- Job: carries the hydraulic oil tank behind the rear body of a tracked carrier, and passes the pull of a lashing eye into that body.
- Datum: rear face of the body's wall, on the midline, at the height of the tank's underside.
- Body wall: 280 mm wide, from 73 mm below the datum to 294 mm above.
- Cleats: a 6 mm plate welded to the outside of each of the body's sides, from the wall's rear face 40 mm forward, and from 3 to 84 mm above the datum. The tray's sides are welded to their rear ends.
- Tank: 280 mm wide, from 3 to 313 mm behind the wall, 65 kg when full. It stands on a 4 mm rubber pad.
- Drain boss under the tank: 34 mm across, 273 mm behind the wall and 70 mm left. Its plug is undone from below.
- A separate end plate with the lashing eye closes the rear. The eye takes 3 kN in any direction, 416 mm behind the wall.
- Jolts: three times the tank's weight.
- Outdoors, in rain and mud.
- Two a year.

The tray is a short cantilever, so I fold one 3 mm S235 sheet into a channel, 292 mm wide, 91 mm high and 316 mm long. It is laser-cut and folded, then its floor is welded to the wall and its sides to the cleats, and it is painted. The sides stand 3 mm outside the wall, so only the cleats carry their pull into the body.

The lashing eye decides the depth. 3 kN × 416 mm is 1.25 kN m; the jolted tank adds about 0.3. The channel's section modulus is some 14,000 mm³, which gives about 110 MPa at the wall.

Inside, 3 mm remain on each side of the tank. The folds have a 4 mm inside radius, and the pad lifts the tank's sharp lower edges clear of them.

A 44 mm hole leaves 5 mm round the drain boss. Four 14 mm holes near the corners let rain and mud out.

The part in CadQuery (millimetres):

```python
"""Tank tray. x forward, y to the left, z up, from the middle of the rear axle: the brief's datum lies at x = -192, z = -37."""

import cadquery as cq

SHEET_BEND = 4
HULL_REAR = -192
WEEP_D = 14
TANK_REAR = -505
TANK_FRONT = -195
TANK_Y = 140
TANK_BOTTOM = -37
DRAIN_AT = (-465, 70)
TRAY_T = 3
TRAY_TOP = 47
TRAY_MAT = 4
TRAY_WEEPS, TRAY_PLUG_HOLE = [(x, y) for x in (TANK_REAR + 15, TANK_FRONT - 15) for y in (-122, 122)], 44
TRAY_Y, TRAY_REAR, TRAY_BOTTOM = TANK_Y + 3 + TRAY_T, TANK_REAR - 3, TANK_BOTTOM - TRAY_MAT - TRAY_T


def trough(y, bottom, radius):
    """A solid block as long as the tray, its two lower edges rounded."""
    return (
        cq.Workplane("XY", origin=(TRAY_REAR, 0, bottom))
        .box(HULL_REAR - TRAY_REAR, 2 * y, TRAY_TOP - bottom, centered=(False, True, False))
        .edges("|X and <Z")
        .fillet(radius)
    )


tray = (
    trough(TRAY_Y, TRAY_BOTTOM, SHEET_BEND + TRAY_T)
    .cut(trough(TRAY_Y - TRAY_T, TRAY_BOTTOM + TRAY_T, SHEET_BEND))
)

holes = (
    cq.Workplane("XY")
    .pushPoints([DRAIN_AT])
    .circle(TRAY_PLUG_HOLE / 2)
    .pushPoints(TRAY_WEEPS)
    .circle(WEEP_D / 2)
    .extrude(TRAY_BOTTOM)
)

result = tray.cut(holes)
```
